A towed cable plough carries its cable along a straight, level trough on top of its main beam. We need the floor of that trough. It lies between two upright webs whose inner faces are 200 mm apart. Taking the front cross beam's aft face as datum, it starts there and ends 2420 mm aft, where it butts a curved cable guide 12.7 mm thick, with the tops flush. The cross beam's top is level with the floor's too, but its edges are rounded to a 25 mm radius. The webs rise 15 mm above the floor's top. The cable only slides along it, without pressing sideways or turning; the heaviest thing to pass is a round cable housing, taken as 5 kN on any 100 mm of length. The floor also closes the top of the beam's box. It works flooded in sea water, and two are needed a year.

The floor has to fill a 200 by 2420 mm gap, carry a passing housing and tie the two webs together. A plain flat plate does all three.

I make it 12.7 mm thick, the same as the curved guide, so the butt weld joins equal edges and, once ground flush on top, leaves no step for the cable. The front end takes more weld: the cross beam's rounded edge by itself leaves a groove 25 mm wide at the top, and the floor's square edge faces the oncoming cable across it. So I have that groove filled with weld over the full 200 mm and ground flush, once the cross beam is on and before the beam is painted. It narrows to 3 mm at the floor's underside, which the first run bridges, and takes about 0.2 kg of weld. If the 5 kN stands midway between the webs and the edges are taken as simply supported, the stress is 5000 × 200 / 4 over 100 × 12.7² / 6, or 93 MPa. S355 carries that easily.

Wear steel isn't needed here: on a straight run the cable's tension doesn't press it down, so only its weight rubs. S355 also welds to the webs without special care.

The plate is laser-cut as one rectangle, with no holes and no bends, and painted with the beam after welding.

The model, in FreeCAD:

```python
"""Trough floor, drawn on edge: x = 0 is the cross beam's aft face and the plate runs aft toward -x, y is up from mid-thickness, and z runs across.
The constants give places on the whole plough as (x, z), with x forward and z up."""

import FreeCAD as App
import Part
from FreeCAD import Vector

T13 = 12.7
SLOT = 200
TROUGH_Z = 1950
FLOOR_SEAM = (-300, TROUGH_Z)
CROSS_BEAM = (300, 300, 12.5)
FRONT_BEAM = (2270, 1800)
FRONT_AFT_X = FRONT_BEAM[0] - CROSS_BEAM[0] / 2  # the groove over the cross beam's rounded edge is filled with weld and ground flush

length = FRONT_AFT_X - FLOOR_SEAM[0]
result = Part.makeBox(length, T13, SLOT, Vector(-length, -T13 / 2, -SLOT / 2))
Part.show(result)
```
